Four vanes, 90 degrees apart and 6.5 mm high at mid-length but 5 mm at the ends, where their inner edge curves up, sweep the inside of this part, which forms the chamber of a small air motor. It fits a 34 mm housing bore between two end plates and surrounds a rotor, 22 mm across and 37.9 mm long, on the housing's axis; seen from behind, with angles anticlockwise from the right, the rotor turns clockwise, a 2 mm pin enters each end 4 mm deep at 14.1 mm radius and 170 degrees, and air at 6.2 bar comes through a 5 mm hole in the rear plate at 13.3 mm radius and 120 degrees. Exhaust must reach a 7.5 mm duct in the bottom of the housing bore, about 37 mm behind the front face, without running forward; the speed is about 26,000 rpm, the air carries oil, and 1,000 motors are built a year.

Vanes rub this bore at 26,000 rpm, so it is 42CrMo4, turned and milled soft, then hardened and ground. A length of 38 mm leaves the rotor 0.05 mm at each end.

The bore is 25.15 mm, set 1.5 mm off the axis. It passes the rotor with 0.075 mm at 170 degrees and opens to 3.1 mm opposite, where 3.4 mm of each vane is still in its slot at mid-length and 1.9 mm at the ends. The thick wall at 170 degrees takes the pins.

The inlet is a 5 mm hole, 14 mm deep from the rear, that breaks into the bore as a slot 3.4 mm wide. Three 5 mm exhaust slots open the bottom. Inlet and exhaust are about 160 degrees apart one way and 113 the other, so with vanes every 90 degrees one always stands between them.

A flat 14.5 mm below the axis gives the exhaust a channel to the duct. It starts 6 mm from the front, and the full round ahead of it closes the way forward.

The model, in build123d:

```python
"""Liner."""

from math import cos, radians, sin
from build123d import *

CUT = Mode.SUBTRACT
UP = (Align.CENTER, Align.CENTER, Align.MIN)


def steps(*parts, start=0):
    """A turned outline (z, diameter) from steps (diameter, length) and cones (from, to, length)."""
    points = []
    for *sizes, length in parts:
        points += [(start, sizes[0]), (start := round(start + length, 3), sizes[-1])]
    return list(dict.fromkeys(points))


def polar(r, angle):
    return r * cos(radians(angle)), r * sin(radians(angle))


PLAY = 0.04
MOTOR_D = 34
ECCENTRIC = 1.5
LINER_BORE = 25.15
LINER_L = 38
SEAL_ANGLE, INLET_ANGLE, MOTOR_PORT_D, MOTOR_PORT_L = 170, 120, 5, 14
MOTOR_PIN, MOTOR_PORT, BORE_AT = polar(14.1, SEAL_ANGLE), polar(13.3, INLET_ANGLE), polar(-ECCENTRIC, SEAL_ANGLE)
MOTOR_PIN_D = 2
PIN_DEPTH = 4.2
EXHAUST_FLAT, EXHAUST_FROM, EXHAUST_FLOOR, EXHAUST_W, EXHAUST_SLOTS = 14.5, 6, 10.5, 5, (10, 21, 32)


def half(outside, inside=()):
    """The half section of a turned piece."""
    inside = inside or [(outside[0][0], 0)]
    if inside[0][0] > outside[0][0]:
        inside = [(outside[0][0], 0), (inside[0][0], 0), *inside]
    if inside[-1][0] < outside[-1][0]:
        inside = [*inside, (inside[-1][0], 0), (outside[-1][0], 0)]
    return Face(Wire.make_polygon([(d / 2, 0, z) for z, d in dict.fromkeys([*outside, *inside[::-1]])]))


def turned(outside, inside=()):
    with BuildPart() as piece:
        revolve(half(outside, inside), Axis.Z)
    return piece.part


def bores(outline, places, plane=Plane.XY):
    """Cuts a stepped hole at each place of the plane, along its normal."""
    with Locations(*[plane.location * Pos(place) for place in places]):
        add(turned(outline), mode=CUT)


with BuildPart() as liner:
    Cylinder((MOTOR_D - PLAY) / 2, LINER_L, align=UP)
    bores(steps((LINER_BORE, LINER_L)), [BORE_AT])
    bores(steps((MOTOR_PORT_D, MOTOR_PORT_L), start=LINER_L - MOTOR_PORT_L), [MOTOR_PORT])
    for start in (0, LINER_L - PIN_DEPTH):
        bores(steps((MOTOR_PIN_D, PIN_DEPTH), start=start), [MOTOR_PIN])
    with Locations((0, -EXHAUST_FLAT, EXHAUST_FROM)):
        Box(MOTOR_D, MOTOR_D, LINER_L, align=(Align.CENTER, Align.MAX, Align.MIN), mode=CUT)
    with Locations(*[(0, -EXHAUST_FLOOR, z) for z in EXHAUST_SLOTS]):
        Box(MOTOR_D, MOTOR_D, EXHAUST_W, align=(Align.CENTER, Align.MAX, Align.CENTER), mode=CUT)

result = liner.part
```
